- Spaces a reducer 125 mm ahead of a robot's forearm and keeps the two in line; drive shafts turn inside.
- Datum: the rear face and the common axis.
- Rear, forearm: 115.96 mm spigot, 5 mm long. Eight M6 screws come through its flange on a 130 mm circle, the first at 22.5°. Its Ø5 dowel hole is on that circle at 0°.
- Front, reducer: 115.96 mm pilot, 6 mm long; Ø142 flange with a face seal of 120 to 124 mm. Twelve M5 screws on a 132 mm circle, the first at 15°. Its Ø4 dowel hole is at radius 65, 90°.
- Together the two fits may let the axes part by 0.06 mm at most.
- Roll torque 330 N m peak; bending about 130 N m.
- Outside diameter at most 160 mm. Washed-down surroundings.
- 300 a year.

Alignment is the real task, and the two spigots have the same diameter. So I make a plain tube with one bore, 116.02 mm from end to end, finished in a single cut. Each spigot then has 0.03 mm of play to a side, 0.06 mm in all. That is the whole allowance, so 116.02 mm is the bore's upper limit and 116.00 mm its lower: an H7 bore could reach 116.035 mm and let the axes part by 0.075 mm. For the same reason 115.96 mm must be the lower limit of both spigots. Two separately bored seats would add their own error.

The stock is 6061-T6 tube, which needs no pattern and little turning. The outside is 142 mm, flush with the reducer's flange, which leaves a 13 mm wall. Strength doesn't ask for that: the section modulus is 156 cm³, so even 330 N m gives only a few MPa. The threads do, as an M6 on the 130 mm circle has 3 mm of metal outside it.

Threads are 17 mm deep behind and 14 mm in front. A dowel pressed into each end fixes the rotation. Six shallow flutes, 68 × 12 × 4 mm, are milled along the outside, between the lines of the front screws.

The model, in build123d:

```python
"""Wrist housing."""

import math
from typing import NamedTuple
from build123d import *

PITCH = {3: 0.5, 4: 0.7, 5: 0.8, 6: 1, 8: 1.25, 10: 1.5, 12: 1.75, 16: 2, 20: 2.5}  # ISO 261, coarse
CLEAR = {3: 3.4, 4: 4.5, 5: 5.5, 6: 6.6, 8: 9, 10: 11, 12: 13.5, 16: 17.5}  # ISO 273, medium
TIGHT = 0.03  # a hole that slides over a dowel is so much over its pin
CLOSE = 0.02  # the bore is at most so much over its nominal size
EDGE = 0.3
X, Y, Z = Vector(1, 0, 0), Vector(0, 1, 0), Vector(0, 0, 1)


class Holes(NamedTuple):
    """Like holes in a face, whose z points out of the metal. kind: drill, tap or ream. sunk: a counterbore's diameter and depth."""

    face: Plane
    at: list
    d: float
    depth: float
    kind: str = "drill"
    through: bool = False
    sunk: tuple = (0, 0)


class Steps(NamedTuple):
    """A turned piece along z: (diameter, from, to) of each step, outside and inside."""

    outer: list
    inner: list = []
    edge: float = EDGE


def face(origin, out, x=None):
    """The plane at origin that looks along out."""
    return Plane(origin, x_dir=x or (Y if abs(out.X) > 0.9 else X), z_dir=out)


def polar(r, angle):
    return r * math.cos(math.radians(angle)), r * math.sin(math.radians(angle))


def ring(d, count, start=None):
    """Evenly spaced points on a pitch circle; they straddle the x axis unless start is given."""
    return [polar(d / 2, (180 / count if start is None else start) + k * 360 / count) for k in range(count)]


def radial(r, angle, z):
    """A face on a cylinder about z."""
    return face((*polar(r, angle), z), Vector(*polar(1, angle)), Z)


def tapped(on, at, size, depth, through=False):
    return Holes(on, at, size, depth, "tap", through)


def cleared(on, at, size, depth, sunk=(0, 0)):
    return Holes(on, at, CLEAR[size], depth, "drill", True, sunk)


def dowel_seats(on, at, pin, through=0):
    """Reamed holes into which dowels are pressed by half their length."""
    return Holes(on, at, pin[0] - 0.02, through or pin[1] / 2, "ream", bool(through))


def dowel_holes(on, at, pin, through=0):
    """Reamed holes that slide over dowels."""
    return Holes(on, at, pin[0] + TIGHT, through or pin[1] / 2 + 0.5, "ream", bool(through))


DOG_DOWEL, ARM_DOWEL, WRIST_DOWEL, SMALL_DOWEL, LONG_DOWEL = DOWELS = (16, 40), (6, 20), (5, 16), (4, 10), (4, 28)  # ISO 2338
ARM_LENGTH = 1545
A4_CASE_CIRCLE, A4_DOWEL_AT = 132, 65
ARM_FRONT = 465
FOREARM_CIRCLE = 157
FOREARM_SCREWS = ring(FOREARM_CIRCLE, 8)  # the forearm's flanges are set in liquid sealant, which is not drawn
WRIST_FROM = -300  # the wrist's mounting face, from the wrist centre
FOREARM = ARM_LENGTH + WRIST_FROM - ARM_FRONT
FOREARM_FLANGES = (25, 15)
WRIST_D, WRIST_BORE = 142, 116
WRIST_CIRCLE = 130
WRIST_SCREWS = ring(WRIST_CIRCLE, 8)
FOREARM_HOLES = [cleared(Plane.XY.offset(FOREARM_FLANGES[0]), FOREARM_SCREWS, 8, FOREARM_FLANGES[0]), cleared(face((0, 0, FOREARM - FOREARM_FLANGES[1]), -Z), WRIST_SCREWS, 6, FOREARM_FLANGES[1])]
FOREARM_DOWELS = [dowel_holes(holes.face, ring(circle, 1, 0), pin, holes.depth) for holes, circle, pin in zip(FOREARM_HOLES, (FOREARM_CIRCLE, WRIST_CIRCLE), (ARM_DOWEL, WRIST_DOWEL))]
A4_CASE_AT = -175
A4_CASE_SCREWS = ring(A4_CASE_CIRCLE, 12)
WRIST_HOUSING = Steps([(WRIST_D, 0, A4_CASE_AT - WRIST_FROM)], [(WRIST_BORE + CLOSE, 0, A4_CASE_AT - WRIST_FROM)], 1)  # one bore centres the reducer on the forearm's spigot
WRIST_HOUSING_HOLES = [tapped(face((0, 0, 0), -Z), WRIST_SCREWS, 6, 17), tapped(Plane.XY.offset(A4_CASE_AT - WRIST_FROM), A4_CASE_SCREWS, 5, 14)]
WRIST_HOUSING_DOWELS = [dowel_seats(WRIST_HOUSING_HOLES[0].face, FOREARM_DOWELS[1].at, WRIST_DOWEL), dowel_seats(WRIST_HOUSING_HOLES[1].face, [(0, A4_DOWEL_AT)], SMALL_DOWEL)]
FLUTE, FLUTES_AT, FLUTE_ANGLES = (68, 12, 4), 84, range(30, 360, 60)  # length, width and depth
FLUTES = [radial(WRIST_D / 2 - FLUTE[2], angle, FLUTES_AT) for angle in FLUTE_ANGLES]


def outline(corners):
    """A polygon through (x, y), or (x, y, radius) where the corner is rounded."""
    with BuildSketch() as sketch:
        with BuildLine():
            Polyline(*[c[:2] for c in corners], close=True)
        make_face()
        for c in corners:
            if len(c) > 2:
                fillet(sketch.vertices().sort_by_distance((*c[:2], 0))[0], c[2])
    return sketch.sketch


def oblong(length, width, radius=0):
    """A rectangle with round corners; a slot if the radius is half its width."""
    with BuildSketch() as sketch:
        if radius == width / 2:
            SlotOverall(length, width)
        elif radius:
            RectangleRounded(length, width, radius)
        else:
            Rectangle(length, width)
    return sketch.sketch


def prism(sketch, z0, z1, on=Plane.XY, mode=Mode.ADD, taper=0):
    """Extrudes a sketch from z0 to z1 over a face."""
    extrude(on.offset(z0) * sketch, abs(z1 - z0), dir=on.z_dir * math.copysign(1, z1 - z0), taper=taper, mode=mode)


def turned(profile, on=Plane.XY, mode=Mode.ADD):
    """Revolves a half section of (radius, z) about a face's z."""
    revolve(face(on.origin, -on.y_dir, on.x_dir) * outline(profile), Axis(on.origin, on.z_dir), mode=mode)


def contour(steps, edge, side=1):
    """(radius, z) along stepped diameters, with every outer corner broken. side: 1 outside, -1 in a bore."""
    points = []
    for k, (d, z0, z1) in enumerate(steps):
        r = d / 2
        points += [(r - side * edge, z0), (r, z0 + edge)] if k == 0 or side * (d - steps[k - 1][0]) > 0 else [(r, z0)]
        points += [(r, z1 - edge), (r - side * edge, z1)] if k == len(steps) - 1 or side * (d - steps[k + 1][0]) > 0 else [(r, z1)]
    return list(dict.fromkeys(points))


def stepped(piece, on=Plane.XY):
    outer = contour(piece.outer, piece.edge)
    turned(outer + (contour(piece.inner, piece.edge, -1)[::-1] or [(0, outer[-1][1]), (0, outer[0][1])]), on)


def pilot_drill(holes):
    """Diameter and full depth of the drill that goes first."""
    if holes.kind == "tap":
        return round(holes.d - PITCH[holes.d], 1), holes.depth + (0 if holes.through else 3 * PITCH[holes.d])
    if holes.kind == "ream":
        return round(holes.d) - (0.15 if holes.d < 8 else 0.25), holes.depth + (0 if holes.through else 1)
    return holes.d, holes.depth


def drill(*patterns):
    """Cuts holes; blind ones end in the drill's point."""
    tools = []
    for holes in patterns:
        (core, deep), (wide, sunk), r = pilot_drill(holes), holes.sunk, holes.d / 2
        mouth = [(0, 1), (wide / 2, 1), (wide / 2, -sunk), (r, -sunk)] if sunk else [(0, 1), (r, 1)]
        wall = [(r, -holes.depth), (core / 2, -holes.depth), (core / 2, -deep)] if deep > holes.depth and r - core / 2 > 0.1 else [(r, -deep)]
        with BuildPart() as tool:
            turned([*mouth, *wall, (0, -deep - (0 if holes.through else 0.3 * core))])
        tools += [holes.face.location * Pos(*at) * tool.part for at in holes.at]
    add(tools, mode=Mode.SUBTRACT)


with BuildPart() as part:
    stepped(WRIST_HOUSING)
    for on in FLUTES:
        prism(oblong(*FLUTE[:2], FLUTE[1] / 2), 0, FLUTE[2] + 1, on, Mode.SUBTRACT)
    drill(*WRIST_HOUSING_HOLES, *WRIST_HOUSING_DOWELS)

result = part.part
```
